A shower door of 17 kg turns on a pin at its foot. This piece joins that pin to the upright beside it and passes the door's weight to the tray. The datum is the pin's axis, with forward toward the door.

- The upright, 32.6 mm wide, ends 10 mm above the tray. It reaches from 14.5 to 47.5 mm behind the axis and has ports for 4.2 mm countersunk tapping screws 23.35 mm behind it, 10.5 mm to either side.
- The pin has a knurled seat for a 10 mm hole, and a 13 mm countersunk head underneath.
- A plastic cam lies on top. Two pegs, 3.9 mm thick and 4 mm long, 15 mm forward and 7 mm to either side, keep it from turning.
- A threshold part begins 24.15 mm forward.
- The surrounding channel is 33.2 mm wide inside.
- A push on the open door pulls the pin forward with 1.5 kN, 11 mm above the piece.
- Constantly wet. 40,000 a year.

The pin's leverage decides the material. Its load acts 16 mm from the middle of a 10 mm long seat: 1,500 x 16 x 6 / (10 x 10²) = 144 MPa, plus 15 for the direct pull. That counts the head's cone as seat, so the real peak is higher. I choose 6061 aluminium, with a yield of 240 MPa, and would test it.

The piece is a plain flat bar, 32.6 x 10 mm, extruded and sawn 71.5 mm long. It runs from the upright's back to 24 mm forward, just short of the threshold part. One section needs no mould, and the sawn piece only wants drilling.

The pin's hole is reamed to 10 mm for the press fit. It and the two 4.5 mm screw holes are countersunk from below, so the underside lies flat on the tray and carries the weight directly. Two 4 mm holes take the cam's pegs. Polishing and anodising protect it from the water.

CAD program (FreeCAD, mm):

```python
"""Bottom bracket, drawn upside down: the face at z = 0 carries the cam, the one at z = 10 lies on the tray."""

import FreeCAD as App
import Part
from FreeCAD import Vector

PROFILE_W = 36
WALL = 1.4
PLAY = 0.3
EDGE_R = 0.5
INNER_W = PROFILE_W - 2 * (WALL + PLAY)
STILE_R, STILE_FRONT = 12, 24
BUFFER_T = 2.5
JAMB_LIP, JAMB_D, JAMB_R, WEB_T = STILE_R + BUFFER_T, 33, STILE_R + 4, 2
JAMB_BACK = JAMB_LIP + JAMB_D
BARB_L = 2
JAMB_WEB = JAMB_R + WALL + BARB_L + PLAY
LARGE_PILOT = 3.3
LARGE_CLEAR = 4.5
LARGE_HEAD = 9.4
JAMB_PORTS = [(-JAMB_WEB - WEB_T - LARGE_PILOT / 2, side * 10.5) for side in (1, -1)]
BRACKET_T = 10
PIN_SEAT = 10
PIN_HEAD = 13
PEG_HOLE = 4
PEGS = ((15, 7), (15, -7))


def drill(body, x, y, diameter):
    """A hole through the whole bracket."""
    return body.cut(Part.makeCylinder(diameter / 2, BRACKET_T, Vector(x, y, 0)))


def countersink(body, x, y, diameter, head):
    """A through hole with a 90 degree countersink in the top face."""
    cone = Part.makeCone(0, head / 2, head / 2, Vector(x, y, BRACKET_T - head / 2))
    return drill(body, x, y, diameter).cut(cone)


def add_bracket_holes(body):
    """The heads of the pin and of the two screws into the jamb sink into the bracket at hand."""
    body = countersink(body, 0, 0, PIN_SEAT, PIN_HEAD)
    for x, y in JAMB_PORTS:
        body = countersink(body, x, y, LARGE_CLEAR, LARGE_HEAD)
    return body


bracket = Part.makeBox(
    JAMB_BACK + STILE_FRONT, INNER_W, BRACKET_T, Vector(-JAMB_BACK, -INNER_W / 2, 0)
)
long_edges = [e for e in bracket.Edges if e.BoundBox.XLength > 1]
bracket = bracket.makeFillet(EDGE_R, long_edges)
bracket = add_bracket_holes(bracket)
for x, y in PEGS:
    bracket = drill(bracket, x, y, PEG_HOLE)

result = bracket
Part.show(result)
```
